- **Job:** a fixed pin carries one chain sheave of a stacker's lifting mast, overhung from a bracket plate.
- **Bracket:** 25 mm thick, with a 45.6 mm hole. Its face toward the sheave is z = 0. Both faces can be reached for joining.
- **Bearing:** 30 x 55 x 34 mm, double-row roller, from z = 14 to 48. Its inner ring is 42 mm over the outside and stands still.
- **Sheave:** 94 mm across, starting at z = 11, where its bore is 50 mm.
- **Load:** 16.2 kN at the middle of the bearing, always in the same direction, pulsing with every lift.
- **Service:** sheave and bearing must come off while the pin stays.
- **Number:** 800 a year.

An overhung pin is worst where it changes section, so I size both places. At the bracket face the moment is 16.2 kN x 31 mm = 0.50 kN m; a 45 mm root sees 56 MPa. At the bearing's shoulder it is 16.2 x 17 = 0.28 kN m, and the 30 mm seat sees 104 MPa. An R1 fillet eases that corner.

The root passes through the plate and stands 8 mm beyond it, which gives a fillet weld all round on the far face. On the near face a 49 mm collar, 9 mm high, bears on the plate and takes the second weld, still 2 mm short of the sheave. S355 suits the welding.

A 38 mm shoulder locates the inner ring without touching the sheave's bore. Past the bearing a 28.6 mm groove takes a standard 30 mm circlip, so the sheave can be pulled off. The pin is turned from bar, and its seat is masked when the weldment is coated.

The part in CadQuery (millimetres):

```python
"""Sheave pin. Its root passes through the bracket, and is fillet welded all round on both faces."""

import cadquery as cq

BRACKET_X, BRACKET_T, PIN_ROOT = 144, 25, 45
CHAIN_X = 200
SHEAVE_BEARING = (30, 55, 34)
SEAT_R = 1
BEARING_TIGHT = 0.01

BEARING_X = CHAIN_X - SHEAVE_BEARING[2] / 2
PIN_SEAT = BEARING_X - BRACKET_X - BRACKET_T
PIN_GROOVE = (28.6, PIN_SEAT + SHEAVE_BEARING[2], PIN_SEAT + SHEAVE_BEARING[2] + 1.6)  # DIN 471

bore, seat, (groove, clip, land), tail = SHEAVE_BEARING[0] + BEARING_TIGHT, PIN_SEAT, PIN_GROOVE, BRACKET_T + 8
pin = (
    cq.Workplane("XZ")
    .moveTo(0, -tail)
    .lineTo(PIN_ROOT / 2 - 1, -tail)
    .lineTo(PIN_ROOT / 2, 1 - tail)
    .lineTo(PIN_ROOT / 2, 0)
    .lineTo(PIN_ROOT / 2 + 2, 0)
    .lineTo(PIN_ROOT / 2 + 2, 9)
    .lineTo(38 / 2, seat - 4)
    .lineTo(38 / 2, seat)
    .lineTo(bore / 2 + SEAT_R, seat)
    .tangentArcPoint((bore / 2, seat + SEAT_R), relative=False)
    .lineTo(bore / 2, clip)
    .lineTo(groove / 2, clip)
    .lineTo(groove / 2, land)
    .lineTo(bore / 2, land)
    .lineTo(bore / 2, clip + 4)
    .lineTo(bore / 2 - 1, clip + 5)
    .lineTo(0, clip + 5)
    .close()
    .revolve(360, (0, 0, 0), (0, 1, 0))
)

result = pin
```
